- Keeps a robot's battery in place and carries its controller board. 300 a year.
- Datum: top of the floor, at the battery's middle; x lengthwise, y across, z up, mm.
- Battery: 116 x 72 x 60, 0.95 kg, on soft foam, with its top at z 62.7. A 4 thick foam pad goes on top and should be squeezed to 2.7.
- Floor: M4 studs at x ±74, y ±26, standing 9.5 high.
- Controller: 96 x 62 board, M3 holes on 87 x 53, centred over the battery and reached from above.
- Radio receiver: 24 x 36 x 12, 10 g, stuck to one end.
- Free room: x ±92, y ±41, up to z 130.
- Must hold the battery if the robot lands on its side or back (280 N: rolling over, it drops about 0.1 m and stops in some 3.5 mm, which is about 30 g), and come off with a spanner from above.
- Dry, shaken by rough ground.

A hat over the battery does both jobs: it presses the pack down and gives the controller a level seat. It is folded from 2 mm 5052-H32 aluminium, which yields at about 160 MPa. A landing on the side can put 280 N on the edge of one lip, 17 mm from the top: 280 x 17 / (60.5 x 2² / 6) = 118 MPa. A landing on the back bends the top, just beyond the lips' ends, at no more than about 120 MPa. Both hold, and the sheet needs no coat in a dry bay.

The underside of the top lies at z 65.4, so the upper pad is squeezed by the wanted 1.3 mm. The legs stand 0.5 mm clear of the battery's ends. The pack could still slide out sideways, so a lip 18 mm deep turns down along each side, again with 0.5 mm of play. Over the lips the bridge is 77 mm wide, inside the 82 mm allowed.

The feet reach out to x ±82 and drop over the studs through 5 mm holes, so nuts go on from above. Four 4.2 mm holes in the top take pressed-in standoffs for the board. Feet are bent first, then lips, then legs.

CAD program (FreeCAD, mm):

```python
"""Battery bridge. A hat over the battery, with a lip down each side. It carries the controller.

Here z is measured from the ground: the top of the floor, the brief's datum, lies at 55.5."""

import math

import FreeCAD as App
import Part
from FreeCAD import Vector

BELLY_Z = 53
PANEL_T = 2
PANEL_R = 2
PANEL_HOLE = 5  # for M4: takes up the scatter of bends and studs
FRAME_T = 2.5
FLOOR_Z = BELLY_Z + FRAME_T
BATTERY = (116, 72, 60)
PAD_GAP = 2.7
BRIDGE_T, BRIDGE_FOOT_X, BRIDGE_LIP, BRIDGE_PLAY = PANEL_T, 82, 18, 0.5
BRIDGE_X, BRIDGE_Y = BATTERY[0] / 2 + BRIDGE_PLAY + BRIDGE_T, BATTERY[1] / 2 + BRIDGE_PLAY - PANEL_R
BRIDGE_Z = FLOOR_Z + BATTERY[2] + 2 * PAD_GAP + BRIDGE_T
STUD_X = 74
STUD_Y = 26
STANDOFF_D = 4.2
BOARD_EDGE = 4.5
CONTROLLER = (96, 62)
SIDES = (1, -1)


def board_holes(size):
    return [(sx * (size[0] / 2 - BOARD_EDGE), sy * (size[1] / 2 - BOARD_EDGE)) for sx in SIDES for sy in SIDES]


def rounded(corners, radii):
    """Face of a polygon in XY, each corner with its own radius; 0 leaves it sharp."""
    starts, ends, arcs = [], [], []
    for i, (p, r) in enumerate(zip(corners, radii)):
        a = (p - corners[i - 1]).normalize()
        b = (corners[(i + 1) % len(corners)] - p).normalize()
        if r == 0:
            starts.append(p)
            ends.append(p)
            arcs.append(None)
            continue
        half = a.getAngle(b) / 2
        start, end = p - a * (r * math.tan(half)), p + b * (r * math.tan(half))
        middle = p + (b - a).normalize() * (r / math.cos(half) - r)
        starts.append(start)
        ends.append(end)
        arcs.append(Part.Arc(start, middle, end).toShape())
    edges = []
    for i, arc in enumerate(arcs):
        edges.append(Part.LineSegment(ends[i - 1], starts[i]).toShape())
        if arc:
            edges.append(arc)
    return Part.Face(Part.Wire(edges))


def folded(points, thickness, radius):
    """Section of a folded sheet: one face runs through points, the metal lies to its right, bends have that inner radius."""
    face = [Vector(x, y, 0) for x, y in points]
    ways = [(b - a).normalize() for a, b in zip(face, face[1:])]
    before, after = [ways[0], *ways], [*ways, ways[-1]]
    back = [p + Vector((a + b).y, -(a + b).x, 0) * (thickness / (1 + a.dot(b))) for p, a, b in zip(face, before, after)]
    face_radii, back_radii = [0], [0]
    for a, b in zip(ways, ways[1:]):
        face_is_outside = a.cross(b).z < 0
        face_radii.append(radius + thickness if face_is_outside else radius)
        back_radii.append(radius if face_is_outside else radius + thickness)
    face_radii.append(0)
    back_radii.append(0)
    return rounded(face + back[::-1], face_radii + back_radii[::-1])


def channel(half_width, web, edge, thickness, radius):
    """Section of a U, by its outside: the web lies at one height, the flanges' edges at another."""
    points = [(-half_width, edge), (-half_width, web), (half_width, web), (half_width, edge)]
    return folded(points if web > edge else points[::-1], thickness, radius)


foot = FLOOR_Z + BRIDGE_T

hat = folded([(-BRIDGE_FOOT_X, foot), (-BRIDGE_X, foot), (-BRIDGE_X, BRIDGE_Z), (BRIDGE_X, BRIDGE_Z), (BRIDGE_X, foot), (BRIDGE_FOOT_X, foot)], BRIDGE_T, PANEL_R)
hat.Placement = App.Placement(Vector(0, BRIDGE_Y, 0), App.Rotation(Vector(1, 0, 0), 90))
lips = channel(BRIDGE_Y + PANEL_R + BRIDGE_T, BRIDGE_Z, BRIDGE_Z - BRIDGE_LIP, BRIDGE_T, PANEL_R)
lips.Placement = App.Placement(Vector(-BRIDGE_X / 2, 0, 0), App.Rotation(Vector(1, 1, 1), 120))
bridge = hat.extrude(Vector(0, -2 * BRIDGE_Y, 0)).fuse(lips.extrude(Vector(BRIDGE_X, 0, 0))).removeSplitter()

holes = [Part.makeCylinder(STANDOFF_D / 2, BRIDGE_T, Vector(x, y, BRIDGE_Z - BRIDGE_T)) for x, y in board_holes(CONTROLLER)]
holes += [Part.makeCylinder(PANEL_HOLE / 2, BRIDGE_T, Vector(sx * STUD_X, sy * STUD_Y, FLOOR_Z)) for sx in SIDES for sy in SIDES]

result = bridge.cut(holes)
Part.show(result)
```
